Both ends of a welding torch's hose need a grip on its rubber jacket, so that pull and twist don't reach the soldered copper core inside. The jacket is 34 mm outside and 28 mm inside, and is pushed over a rigid nipple 28 mm in diameter and 24 mm long, with three grooves 26 mm across and 3 mm wide that begin 4, 10.5 and 17 mm from its end. At one end a rubber guard leaves a space 43.8 mm across; the hose sees about 50 N of pull and constant flexing, and 800 of these are needed a year.

A band that shrinks evenly grips a soft jacket best, so this is a plain ring that is crimped in place. Cartridge brass, C260, takes the squeeze cold without cracking. The blank is turned from tube with a 34.2 mm bore, which slips over the jacket, and 39 mm outside, which passes into the guard.

Crimped, as drawn, it has a 32.6 mm bore and is 37.6 mm outside. That presses the jacket's 3 mm wall to 2.3 mm and forces rubber into the nipple's grooves, so pull is carried by shape as well as friction. Its 24 mm length covers all three grooves. The edges have 0.5 mm chamfers, because a sharp rim would cut the flexing jacket.

The part in build123d (millimetres):

```python
"""Hose ferrule. As crimped on the hose's jacket."""

import math
from build123d import *

LEAD_IN = 0.5
HOSE_D = 34
NIPPLE_L = 24
CRIMP = 0.7


def eased(profile, size=LEAD_IN):
    """An anticlockwise (diameter, z) outline with a chamfer on each square outside corner."""
    points, out = [Vector(d / 2, z) for d, z in profile], []
    for before, p, after in zip(points[-1:] + points, points, points[1:] + points[:1]):
        a, b = p - before, after - p
        c = min(size, 0.3 * a.length, 0.3 * b.length)
        square = p.X > 0 and a.normalized().cross(b.normalized()).Z > 0.99
        out += [p - a.normalized() * c, p + b.normalized() * c] if square and c else [p]
    return [(round(2 * p.X, 3), round(p.Y, 3)) for p in out]


def turned(profile, size=LEAD_IN):
    """The body of revolution of an anticlockwise (diameter, z) outline."""
    with BuildPart() as piece:
        with BuildSketch(Plane.XZ):
            Polygon(*[(d / 2, z) for d, z in eased(profile, size)], align=None)
        revolve(axis=Axis.Z)
    return piece.part


def tube(bore, outside, z0, z1, size=0):
    return turned([(bore, z0), (outside, z0), (outside, z1), (bore, z1)], size)


FERRULE_BORE, FERRULE_D = HOSE_D + 0.2, 39  # before it is crimped

bore = HOSE_D - 2 * CRIMP

result = tube(bore, round(math.sqrt(FERRULE_D ** 2 - FERRULE_BORE ** 2 + bore ** 2), 1), 0, NIPPLE_L, LEAD_IN)
```
